1,600 of these a year hold the upper deck of a racing quadcopter 25 mm above its middle deck, four to a frame.

At the lower end an M3 screw comes up through a 3.1 mm hole in 2 mm phenolic laminate and reaches 6.5 mm into the piece. It also clamps an arm and is tightened to 0.5 N m, while the upper end is still free and the piece has to be held from turning. At the upper end another M3 screw comes down through a 3.1 mm hole in the upper deck, also 2 mm phenolic laminate, and reaches in by up to 4.4 mm. It is tightened to 0.5 N m too, except on two of the four, where its head sits on a soft fin and it is turned only until the head beds in.

On the same two, a soft camera holder with 4.4 mm bores is pushed down from above. It must grip there and come to rest about 2 mm above the middle deck. A propeller tip passes 6.4 mm from the axis. The frame crashes often and gets wet.

A slim round post with a thread at each end is a turned part. I use aluminium 7075-T6, anodised black against the wet. The shank is turned to 4.5 mm. Its knurl, 0.15 mm deep, raises crests about as high, to about 4.8 mm across. The soft 4.4 mm bores stretch over them, 0.2 mm a side tight, and the post stays about 4 mm clear of the propeller.

At 0.5 N m the screw pulls about 0.5 / (0.2 x 0.003) = 830 N. On a plain 4.5 mm end that would press the laminate with about 130 MPa. Flaring the foot to 5.3 mm halves it to about 67 MPa. The upper end has to stay plain for the camera holder to pass, and all four posts are alike, so the upper deck does take about 130 MPa at the two whose upper screws get the full 0.5 N m. Phenolic laminate bears over 200 MPa flatwise, so it holds, but with less in hand. The flare tapers out between 1.2 and 2.8 mm up, which also stops the camera holder at the right height.

A diamond knurl from 4 mm up to the top lets a gripper hold the post while the screw is driven, and helps the soft bores grip. A 2.5 mm hole runs right through, tapped M3 for 9 mm from each end, deeper than either screw reaches. A shallow groove sets a ring off the foot.

The part in CadQuery (millimetres):

```python
"""Standoff. Diamond-knurled (the knurl is drawn plain), with a flared and ringed foot; tapped M3 from both ends."""

import cadquery as cq

POST_H = 25
M3 = 3
M3_PITCH = 0.5
POST_D, FOOT_D, FOOT_H, FLARE_H, POST_EDGE = 4.5, 5.3, 1.2, 2.8, 0.1
GROOVE_FROM, GROOVE_W, GROOVE_D = 0.6, 0.4, 4.9  # sets a ring off the foot
TAP_DRILL_D, TAP_DEPTH, MOUTH_D = M3 - M3_PITCH, 9, 3.2

groove = (
    cq.Workplane("XY", origin=(0, 0, GROOVE_FROM))
    .circle(FOOT_D)
    .circle(GROOVE_D / 2)
    .extrude(GROOVE_W)
)

post = (
    cq.Workplane("XZ")
    .polyline([(0, 0), (FOOT_D / 2 - POST_EDGE, 0), (FOOT_D / 2, POST_EDGE), (FOOT_D / 2, FOOT_H), (POST_D / 2, FLARE_H),
               (POST_D / 2, POST_H - POST_EDGE), (POST_D / 2 - POST_EDGE, POST_H), (0, POST_H)])
    .close()
    .revolve(360, (0, 0), (0, 1))
    .cut(groove)
    .faces(">Z").workplane().hole(TAP_DRILL_D)
    .faces(">Z").workplane().cskHole(M3, MOUTH_D, 90, depth=TAP_DEPTH)
    .faces("<Z").workplane().cskHole(M3, MOUTH_D, 90, depth=TAP_DEPTH)
)

result = post
```
